This cap closes the inner end of an aquarium light bar and joins it to the neck that carries it.

- Datum: the cap's mouth, x inward, on the bar's mid-plane, z toward the light.
- Bar: 32 mm wide, 9.5 mm thick, faces of 65 mm radius; its end lies at x = 12. Its metal deck is at z = 0.5.
- Circuit board: 15 mm wide, top at z = 1.5, standing 2 mm out of the bar. Beside it the bar is open out to y = ±12.1.
- Screw ports in the bar: y = ±13, z = −1.4, for 2.2 × 9.5 mm screws with 4.2 mm heads.
- Neck: 8.5 mm shoulder; 6 mm nipple, 13.5 mm long, flats 5 mm apart, facing ±y; 8 × 2 mm ring nut inside.
- Two 1.5 mm cores bow 8 mm aside inside. Silicone 5 mm deep seals nut and cord.
- Up to 0.5 N m from the neck. Splashes. 50,000 a year.

All the neck's moment enters the bar here, so the cap both grips the bar and is screwed to it. It is ABS, moulded along the bar's axis with 0.6° of draft.

The socket is 12 mm deep. It clears the bar by 0.13 mm at the mouth and tapers to the bar's own size at the shoulder. A groove at the mouth takes sealant and leaves a 1.2 mm wall.

Behind the shoulder, an 18.5 mm wide pocket gives the cores room to bow and holds the silicone. Two ribs stop the board's end from lifting more than 0.4 mm, and two tongues lie over the deck beside it.

Each screw well has a 2.5 mm floor, so 7 mm of the screw enters the port. The wells open on the end face, for driving from outside. Splashes reach them too, and the holes are 0.4 mm wider than the screws, so the heads are bedded in silicone.

A boss 8.5 mm long and the 2 mm end wall make a flatted hole 10.5 mm long, which leaves 3 mm of nipple for the nut.

CAD program (FreeCAD, mm):

```python
"""Root cap."""

from math import acos, cos, radians, sin, tan

import FreeCAD as App
import Part
from FreeCAD import Vector

BAR_W = 32
BAR_T, CROWN_R, CORNER_R = 9.5, 65, 1
SOCKET_L = 12  # the bar's depth in the cap
EDGE_R = 0.3
PLAY = 0.4
DECK_Z = 0.5
PORT_Y = 13
PORT_Z = -1.4
PORTS = [(side * PORT_Y, PORT_Z) for side in (1, -1)]
BOARD_T = 1.2
BOARD_Z = 0.3
BOARD_TOP = BOARD_Z + BOARD_T
DRAFT = 0.6
SLOPE = tan(radians(DRAFT))
CAP_STEP = 1.7
ROOT_L = 27
BLEND_R = 0.5
BOSS_L, BOSS_D, BOSS_END_D = 8.5, 10, 9.4
END_WALL, SHOULDER = 2, 0.3
BEAD_GAP, BEAD_L = 0.5, 3  # groove for sealant in the mouth
KEEPER_T, KEEPER_Y = 1, 5.5  # ribs over the board's end
TONGUE_W, TONGUE_T, TONGUE_Y, TONGUE_OUT, TONGUE_LEAD = 3.8, 1.5, 9.8, 0.8, 15
POCKET_W, WELL_W, WELL_H, WELL_FLOOR = 18.5, 4.5, 7.3, 2.5  # the root cap's wiring pocket, and a screw well each side
CAP_SCREW_D = 2.2
FERRULE_D = 8.5
NIPPLE_D = 6
NIPPLE_AF = 5
SEAT_L, SEAT_PLAY = BOSS_L + END_WALL, 0.1  # the nipple's flatted hole

X_AXIS = Vector(1, 0, 0)


def oval(grow=0, width=BAR_W, corner=CORNER_R):
    """The bar's outline, grown all round."""
    crown_y = CROWN_R - BAR_T / 2
    radius = corner + grow
    # centre of the corner arc, which touches both the side and the crown
    y = width / 2 - corner
    tilt = acos(y / (CROWN_R - corner))
    z = (CROWN_R - corner) * sin(tilt) - crown_y
    arc = [(y + radius * cos(t), z + radius * sin(t)) for t in (0, tilt / 2, tilt)]
    edges = []
    for turn in (1, -1):
        a, b, c = [Vector(0, turn * u, turn * v) for u, v in arc]
        d, e, f = [Vector(0, -turn * u, turn * v) for u, v in reversed(arc)]
        top = Vector(0, 0, turn * (BAR_T / 2 + grow))
        edges += [
            Part.LineSegment(Vector(0, a.y, -a.z), a).toShape(),
            Part.Arc(a, b, c).toShape(),
            Part.Arc(c, top, d).toShape(),
            Part.Arc(d, e, f).toShape(),
        ]
    return Part.Wire(edges)


def sleeve(grow, length, width=BAR_W, corner=CORNER_R):
    """A drafted length of the outline, from a cap's mouth inward."""
    near = oval(grow, width, corner)
    far = oval(grow - SLOPE * length, width, corner)
    far.translate(Vector(length, 0, 0))
    return Part.makeLoft([near, far], True)


def rectangle(centre, width, height):
    """A rectangle across X."""
    y, z = width / 2, height / 2
    corners = [(-y, -z), (y, -z), (y, z), (-y, z), (-y, -z)]
    return Part.makePolygon([centre + Vector(0, u, v) for u, v in corners])


def flared(origin, width, height, length, draft=DRAFT):
    """A rectangular bar along X that widens on all four sides."""
    spread = 2 * length * tan(radians(draft))
    near = rectangle(origin, width, height)
    far = rectangle(origin + Vector(length, 0, 0), width + spread, height + spread)
    return Part.makeLoft([near, far], True)


def slot(centre, height, width):
    """An upright slot across X."""
    y, z = width / 2, (height - width) / 2
    a, b = centre + Vector(0, y, -z), centre + Vector(0, y, z)
    c, d = centre + Vector(0, -y, z), centre + Vector(0, -y, -z)
    top = centre + Vector(0, 0, height / 2)
    bottom = centre - Vector(0, 0, height / 2)
    return Part.Wire(
        [
            Part.LineSegment(a, b).toShape(),
            Part.Arc(b, top, c).toShape(),
            Part.LineSegment(c, d).toShape(),
            Part.Arc(d, bottom, a).toShape(),
        ]
    )


def seat():
    """The hole for a ferrule's nipple, drafted both ways: its two flats carry the neck's twist"""
    half = SEAT_L / 2
    radius = (NIPPLE_D + SEAT_PLAY) / 2
    bore = Part.makeCone(radius, radius + SLOPE * half, half, Vector(0, 0, 0), X_AXIS)
    flats = flared(Vector(0, 0, 0), NIPPLE_AF + SEAT_PLAY, FERRULE_D, half)
    outer = flats.common(bore)
    return outer.fuse(outer.mirror(Vector(0, 0, 0), X_AXIS))


pocket = sleeve(
    -SHOULDER,
    ROOT_L - END_WALL - SOCKET_L,
    POCKET_W + 2 * SHOULDER,
    CORNER_R + SHOULDER,
)
pocket.translate(Vector(SOCKET_L, 0, 0))
for y in (-KEEPER_Y, KEEPER_Y):
    root = Vector(SOCKET_L, y, BOARD_TOP + PLAY + BAR_T / 2)
    pocket = pocket.cut(flared(root, KEEPER_T, BAR_T, ROOT_L))

groove = sleeve(BEAD_GAP, BEAD_L)
groove = groove.makeChamfer(
    EDGE_R, [e for e in groove.Edges if e.CenterOfMass.x > BEAD_L - EDGE_R]
)

cap = (
    sleeve(CAP_STEP, ROOT_L)
    .cut(sleeve(SLOPE * SOCKET_L, SOCKET_L))
    .cut(groove)
    .cut(pocket)
)

# they lie over the deck, each side of the board
for side in (1, -1):
    root = Vector(0, side * TONGUE_Y, DECK_Z + EDGE_R + TONGUE_T / 2)
    cap = cap.fuse(flared(root, TONGUE_W, TONGUE_T, ROOT_L - END_WALL / 2))
    cap = cap.fuse(flared(root, TONGUE_W, TONGUE_T, -TONGUE_OUT, TONGUE_LEAD))

boss = Part.makeCone(BOSS_D / 2, BOSS_END_D / 2, BOSS_L, Vector(ROOT_L, 0, 0), X_AXIS)
cap = cap.fuse(boss).removeSplitter()
cap = cap.makeFillet(
    BLEND_R, [e for e in cap.Edges if abs(e.CenterOfMass.x - ROOT_L) < BLEND_R]
)
nipple_seat = seat()
nipple_seat.translate(Vector(ROOT_L + BOSS_L - SEAT_L / 2, 0, 0))
cap = cap.cut(nipple_seat)

for side in (1, -1):
    floor = Vector(SOCKET_L + WELL_FLOOR, side * PORT_Y, 0)
    spread = 2 * SLOPE * ROOT_L
    well = Part.makeLoft(
        [
            slot(floor, WELL_H, WELL_W),
            slot(floor + Vector(ROOT_L, 0, 0), WELL_H + spread, WELL_W + spread),
        ],
        True,
    )
    cap = cap.cut(well)

for y, z in PORTS:
    screw = Part.makeCylinder((CAP_SCREW_D + PLAY) / 2, ROOT_L, Vector(0, y, z), X_AXIS)
    cap = cap.cut(screw)

result = cap.removeSplitter()
Part.show(result)
```
